A power supply holds mains voltage under its steel cover, and whoever is about to open it must be warned.

- Show the standard triangular sign for dangerous voltage, at least 15 mm wide, on yellow.
- Place it on the flat top near the front cover screw, where the opener looks. The free area is 38 mm wide and 24 mm deep, between the screw's head and a pair of slots.
- A bay roof passes 1.0 mm above this surface.
- It must stick to galvanised steel at up to 55 °C, indoors, for the product's life.

The plant needs 50,000 a year.

The sign is a triangle, so I cut the film to that shape; its outline can then be recognised before the symbol is read. It is drawn with equal sides of 18 mm. With the corners rounded by 0.8 mm, which keeps the sharp points from lifting, the finished label is 16.8 mm wide and 14.8 mm high. That fits the free area with room for placing by hand.

The material is yellow PET film, 0.1 mm thick, with an adhesive back. It stands up to the warmth and leaves 0.9 mm below the bay's roof, so it needs no recess. A steel-rule die cuts it.

CAD program (FreeCAD, mm):

```python
"""Warning label."""

from math import radians, sin

import FreeCAD as App
import Part
from FreeCAD import Vector

LABEL_T = 0.1
WARNING = 18
TRIANGLE = [(-WARNING / 2, 0), (WARNING / 2, 0), (0, WARNING * sin(radians(60)))]
CORNER_R = 0.8

points = [Vector(x, y, 0) for x, y in TRIANGLE]
outline = Part.makePolygon(points + points[:1])
label = Part.Face(outline).extrude(Vector(0, 0, LABEL_T))

corners = [
    edge
    for edge in label.Edges
    if abs(edge.Vertexes[0].Z - edge.Vertexes[-1].Z) > LABEL_T / 2
]
result = label.makeFillet(CORNER_R, corners)

Part.show(result)
```
